Each wrist joint of a robot arm drives the next link through an output hub, bolted to the gear and plugged into the link. Datum: the gear's output face, z away from the gear; angles run anticlockwise as seen from the gear.

- Gear: pilot bore 18 mm, 3 mm deep; six M4 threads on a 29 mm circle from 0°; a 3 mm reamed hole at radius 15.5, 30°, for a locating pin whose shank on the hub's side is 4 mm.
- Next link: socket 62 H7, 11 mm deep, 76 to 78 mm outside. Six M4 x 16 countersunk screws enter radially at z 6, from 30°. Its floor takes two 3 mm dowels on a 27 mm radius at 60 and 120°.
- A cable tube, 10.96 mm across at its end, is bonded through the centre.
- Torque: 10 N m continuous, 28 N m peak, reversing.
- The joint is zeroed once; links must come off and return to the same angle.
- 300 a year.

The hub has to pass reversing torque between two faces without play, in 11 mm of length. It is a disc turned from 6061-T6 bar, so that pilot, rim and bore share one axis.

The rim is turned to 61.99 mm, an H7/g6 fit: the radial screws can close so small a gap and then clamp by friction. A 17.96 mm pilot, 2.5 mm high, centres the hub on the gear, and the locating pin only sets its angle.

The six gear screws sit in 8 mm counterbores, 4.5 mm deep, so their heads stay below the face that meets the socket's floor. That leaves 6.5 mm of metal under each head.

The radial threads run 10.5 mm deep, midway between the gear screws. The two dowels lie midway between the radial screws. They slip into the socket's floor with a little play, so one may bear before the other: at 28 N m a dowel carries at most 28/0.027 = 1,040 N, or 115 MPa on 3 x 3 mm, well under the 275 MPa or so at which 6061-T6 yields. An 11 mm bore takes the cable tube.

CAD program (CadQuery, mm):

```python
"""Small hub. Here z points toward the gear, whose output face lies at z = -52."""

import math
import cadquery as cq

Z = cq.Vector(0, 0, 1)
PITCH = {2.5: 0.45, 3: 0.5, 4: 0.7, 5: 0.8, 6: 1, 8: 1.25, 10: 1.5}
CLEAR = {2.5: 2.9, 3: 3.4, 4: 4.5, 5: 5.5, 6: 6.6, 8: 9, 10: 11}
CAP_HEAD = {2.5: 4.5, 3: 5.5, 4: 7, 5: 8.5, 6: 10, 8: 13, 10: 16}
SLIP = 0.04
HUB_PLAY = 0.01
PIN_STEP = 1
LEAD = 0.5  # lead-in chamfer

out, branch_d = -52, 76
hub_d, hub_t, ring_n, ring_m, ring_l, ring_z = 62, 11, 6, 4, 16, 6
hub_m, hub_pcd, hub_pilot = 4, 29, 18
dowel, key_r, key_angles = 3, 27, (60, 120)
tube_d = 12
ring_angles = [360 * (k + 0.5) / ring_n for k in range(ring_n)]


def polar(r, angle, z=0):
    return cq.Vector(r * math.cos(math.radians(angle)), r * math.sin(math.radians(angle)), z)


def drilling(at, along, mouth, thread, d, depth):
    """The cutter for a blind hole: its mouth, the narrower drilling under it and the drill's tip."""
    cutter = (
        cq.Workplane("XZ")
        .polyline([
            (0, -0.5), (mouth / 2, -0.5), (mouth / 2, thread),
            (d / 2, thread), (d / 2, depth), (0, depth + 0.3 * d),
        ])
        .close()
        .revolve(360, (0, 0, 0), (0, 1, 0))
    )
    return cutter.val().moved(cq.Location(cq.Plane(at, None, along)))


def tapped(at, along, m, thread):
    """A threaded hole; a blind one is drilled on under its thread."""
    return drilling(at, along, m, thread, round(m - PITCH[m], 1), thread + 2.5 * PITCH[m])


def reamed(at, along, d, depth):
    return drilling(at, along, d, depth, round(d - 0.2, 1), depth + 0.5)


low, top = out - hub_t, out + 2.5
r, pilot, bore = (hub_d - HUB_PLAY) / 2, (hub_pilot - SLIP) / 2, (tube_d - 1) / 2
thread = ring_l - (branch_d - hub_d) / 2 + 1.5

piece = (
    cq.Workplane("XZ")
    .polyline([
        (bore, low), (r - 1, low), (r, low + 1),
        (r, out - LEAD), (r - LEAD, out), (pilot, out),
        (pilot, top - LEAD), (pilot - LEAD, top),
        (bore + 0.2, top), (bore, top - 0.2),
    ])
    .close()
    .revolve(360, (0, 0, 0), (0, 1, 0))
    .faces("<Z").workplane(origin=(0, 0, low))
    .polarArray(hub_pcd / 2, 0, 360, ring_n)
    .cboreHole(CLEAR[hub_m], CAP_HEAD[hub_m] + 1, hub_m + 0.5)
)

holes = [reamed(polar(hub_pcd / 2 + 1, ring_angles[0], out), -Z, dowel + PIN_STEP, dowel)]
# the two dowels that are pressed into the hub
holes += [reamed(polar(key_r, a, low), Z, dowel, dowel) for a in key_angles]
holes += [tapped(polar(hub_d / 2, a, out - ring_z), -polar(1, a), ring_m, thread) for a in ring_angles]
for hole in holes:
    piece = piece.cut(cq.Workplane(obj=hole))

result = piece
```
